A hairpin heater in a waffle maker has to be pushed into grooves on the back of a removable plate, and has to stay put when that plate is out and the appliance is turned or wiped. At each of two places along it, one part does this for both legs. From the middle of the part's seat on the tray, in mm: rivet holes of 3.1 at x ±4.5; tube legs of 6.5 diameter at x ±27, axes 6.2 above the tray when seated; the plate's back 9.7 above the tray; and 10 free along the tube between the plate's seats. The tube needs about 5 N on each leg, slides lengthways by some 0.6 as it heats to about 480 °C, and is earthed through this part. With two in each half, 240,000 a year are needed.

One leaf spring riveted in the middle, with a wing to each leg, does both jobs. It is hard 301 stainless strip, 0.4 x 7 mm, from a progressive die, and the 7 mm fits the 10 mm gap between the seats.

Each wing is bent 1.8 mm further than it sits. From the rivet's head to the tube is 19.9 mm, so it presses with 3 x 193,000 x 0.0373 x 1.8 / 19.9³, about 5 N. The wing touches the tube only from behind, so the tube can slide as it grows.

The wing's end turns up round the tube as a claw. It stands about 0.55 mm off the side of the seated tube, and 0.35 mm off it at the inturned lip, so it does not hold it out of the groove. When the plate is out, the tube rises and the claws close on it. The bends have a radius of 2.4 mm, six times the thickness. Loss of force near the hot tube has to be tested.

The part in CadQuery (millimetres):

```python
"""Heater strap. A leaf spring whose wings press the heater into the plate's seats; with the plate off, its claws grip the heater.
Drawn as it sits on the seated heater; it is made with each wing bent 1.8 further up at the tube."""

from math import asin, atan2, hypot, pi, tan
import cadquery as cq

WELL_Z = 19.5
TUBE_D = 6.5
TUBE_Z = 13.3
LEG_X = 27
STRAP_W = 7
STRAP_FOOT = 9
STRAP_RIVETS = 9
RIVET_HOLE = 3.1
STRIP_T = 0.4
STRIP_R = 2.4
STRAP_SQUEEZE = 0.15
CLAW_ROOM = 0.7  # a strap's claws stand off the seated heater, and close on it as it rises
HUG, TUBE_UP, WING_L = (TUBE_D + STRIP_T) / 2 - STRAP_SQUEEZE, WELL_Z - TUBE_Z, LEG_X - STRAP_FOOT
WING_RISE = atan2(TUBE_UP - STRIP_T / 2, WING_L) - asin(HUG / hypot(TUBE_UP - STRIP_T / 2, WING_L))
CLAW = (LEG_X + HUG + CLAW_ROOM, TUBE_UP + HUG * tan(pi / 8))
STRAP_WING = [(STRAP_FOOT, STRIP_T / 2), (CLAW[0], STRIP_T / 2 + (CLAW[0] - STRAP_FOOT) * tan(WING_RISE)), CLAW, (CLAW[0] - 1.5, CLAW[1] + 1.5)]


def strip(middle, thickness, radius, width):
    """A bent strip along a middle line in XZ, whose bends all turn left."""
    points = [cq.Vector(x, z) for x, z in middle]
    normals = [cq.Vector(a.y - b.y, b.x - a.x).normalized() for a, b in zip(points, points[1:])]
    bends = []
    for corner, n1, n2 in zip(points[1:-1], normals, normals[1:]):
        half = (n1 + n2).normalized()
        centre = corner + half * ((radius + thickness / 2) / half.dot(n1))
        bends.append((centre, n1, half, n2))

    first, last = normals[0] * (thickness / 2), normals[-1] * (thickness / 2)
    start = points[0] - first
    outline = cq.Workplane("XZ").moveTo(start.x, start.y)
    # outside of the bends
    outer = radius + thickness
    for centre, n1, half, n2 in bends:
        p = centre - n1 * outer
        outline = outline.lineTo(p.x, p.y).threePointArc(centre - half * outer, centre - n2 * outer)
    for p in (points[-1] - last, points[-1] + last):
        outline = outline.lineTo(p.x, p.y)
    # and back along the inside
    for centre, n1, half, n2 in reversed(bends):
        p = centre - n2 * radius
        outline = outline.lineTo(p.x, p.y).threePointArc(centre - half * radius, centre - n1 * radius)
    p = points[0] + first
    return outline.lineTo(p.x, p.y).close().extrude(width / 2, both=True)


rivet_holes = cq.Workplane("XY").rarray(STRAP_RIVETS, 1, 2, 1).circle(RIVET_HOLE / 2).extrude(STRIP_T, both=True)

result = strip([(-x, z) for x, z in reversed(STRAP_WING)] + STRAP_WING, STRIP_T, STRIP_R, STRAP_W).cut(rivet_holes)
```
